- Ends the travel of a trolley that a chain drive pulls along a rail.
- The rail has a side groove 35 mm high and 34 mm deep. The wall at its bottom is steel, 12 mm thick, and can take threads. It is welded in, with a seam along both inner corners of the groove.
- The trolley's plastic shoe, 33 mm high, slides in the groove. It stays 10 mm away from that wall.
- A plate of the trolley passes 35 mm from the wall and reaches 12 mm beyond the shoe's front end.
- The shoes are fed in along the groove past this place, and are changed the same way.
- Force at the end of travel: 5.8 kN on each rail.
- 80 a year; wet and dirty.

The stop has to come off whenever a shoe is fitted, so it is a block held by two M8 screws, not a welded one.

It is 25 mm thick. The shoe begins 10 mm from the wall, so the two overlap by 15 mm. The screw heads add 5.3 mm, which still leaves 4.7 mm to the trolley's plate. A height of 33 mm gives 1 mm of room above and below in the groove.

That is too little at the wall: a fillet weld with a 5 mm throat reaches 7 mm out of each corner, so a block with square edges would ride on the seams and not seat. Both 70 mm edges on the wall's side therefore have a chamfer of 8 mm at 45 degrees, which clears the seams even where the block lies against the top or bottom of the groove. This leaves a seat 17 mm high, and ends 2 mm short of the shoe, so the full height still stops it.

The block is 70 mm long, with 9 mm holes 40 mm apart. If friction held nothing, each screw would take 2.9 kN in shear, about 79 MPa on an M8 thread.

S235 is ample for a block in compression. The outline, with 3 mm corners, comes off the laser. Both holes are drilled, since 9 mm is too narrow to laser reliably through 25 mm of plate; about half the thickness is the least. The chamfers are milled. The part is blackened.

The part in CadQuery (millimetres):

```python
"""End stop. It stands in the rail's groove, where the trolley's shoe ends its travel."""

import cadquery as cq

CLEAR = {3: 3.4, 4: 4.5, 5: 5.5, 6: 6.6, 8: 9, 10: 11, 12: 13.5, 16: 17.5}  # ISO 273 medium
WEB = (12, 35)
SLIDE_PLAY = 1  # at the pads and shoes of the painted weldments
SHOE = (100, WEB[1] - 2 * SLIDE_PLAY, 25)
STOP_L, STOP_SCREWS, STOP_BEVEL = 70, 40, 8  # the bevel clears the seams in the groove's corners

seat, t = SHOE[1] / 2 - STOP_BEVEL, SHOE[2]
bevels = (
    cq.Workplane("YZ")
    .polyline([(-seat, 0), (seat, 0), (seat + t, t), (-seat - t, t)])
    .close()
    .extrude(STOP_L, both=True)
)

stop = (
    cq.Workplane("XY")
    .box(STOP_L, SHOE[1], SHOE[2], centered=(True, True, False))
    .edges("|Z")
    .fillet(3)
    .faces(">Z")
    .workplane()
    .rarray(STOP_SCREWS, 1, 2, 1)
    .hole(CLEAR[8])
    .intersect(bevels)  # bevels both long edges at the wall
)

result = stop
```
